We need the hub for the robot's undriven track wheels. It joins a toothed plate to two ball bearings on a fixed 15 mm axle. Take the plate's mid-plane as zero. The plate is 6 mm thick, has a 40 mm centring bore and four 5.5 mm holes on a 53 mm circle, and its screws go in from the plus side. The bearings are 15 x 32 x 9 and fill 6 to 15 mm on either side of zero. A 20 mm spacer sits between their inner rings.

The belt and the robot's weight together put about 700 N across the wheel, with knocks on top. The wheel turns and the axle doesn't. Mud and water are normal. We use 240 a year.

Everything here is round about one axis, so I turn it from 6061 bar and anodise it. The outer rings turn under a load that stands still, so they would creep in a loose seat: each seat is 0.01 under 32 mm for a press fit. A 12 mm wide shoulder of 28 mm bore stands between the seats. It sets the bearings' distance and clears the 20 mm spacer.

Outside, a 39.96 mm spigot centres the toothed plate, which leaves a 4 mm wall round the bearings. The plate rests on a 66 mm flange at -3. The flange is 7 mm thick and carries four M5 threads on the 53 mm circle, so the screws need no nuts behind. The hub is 30 mm long and ends flush with the bearings' outer faces. Both bearing seats and the spigot get 0.5 mm lead-ins.

The model, in OpenSCAD:

```openscad
// Idler hub.

$fn = 96;

LEAD = 0.5;  // lead-in chamfer of bores and spigots
SEAT = 0.01;  // off the bore that holds a ball bearing, M7
SLIP = 0.04;  // off a spigot that slides in
SPROCKET_THICK = 6;
HUB_D = 40;
HUB_HALF = 15;
HUB_FLANGE_D = 66;
HUB_FLANGE = 7;
HUB_SCREWS_D = 53;

BEARING_D = 32;
SHOULDER_D = 28;
SHOULDER_HALF = 6;
SCREW_D = 5;
eps = 0.01;

// A cylinder from z0 to z1 with chamfered ends.
module rod(d, z0, z1, low = 0, high = 0) {
    rotate_extrude()
        polygon([
            [0, z0], [d / 2 - low, z0], [d / 2, z0 + low],
            [d / 2, z1 - high], [d / 2 - high, z1], [0, z1]
        ]);
}

module hub_outside() {
    face = -SPROCKET_THICK / 2;
    rod(HUB_D - SLIP, face - 1, HUB_HALF, high = LEAD);
    rod(HUB_FLANGE_D, face - HUB_FLANGE, face, low = LEAD, high = LEAD);
    rod(HUB_D, -HUB_HALF, face - 1, low = LEAD);
}

// A bearing seat, open at the top, with its lead-in.
module seat() {
    r = (BEARING_D - SEAT) / 2;
    translate([0, 0, SHOULDER_HALF])
        cylinder(r = r, h = HUB_HALF - SHOULDER_HALF + eps);
    translate([0, 0, HUB_HALF - LEAD])
        cylinder(r1 = r, r2 = r + LEAD + eps, h = LEAD + eps);
}

module idler_hub() {
    difference() {
        hub_outside();

        // seats for two 6002
        seat();
        mirror([0, 0, 1]) seat();
        cylinder(d = SHOULDER_D, h = 2 * HUB_HALF, center = true);

        for (angle = [45 : 90 : 315])
            rotate([0, 0, angle])
                translate([HUB_SCREWS_D / 2, 0, -HUB_HALF])
                    cylinder(d = SCREW_D, h = HUB_HALF);
    }
}

idler_hub();
```
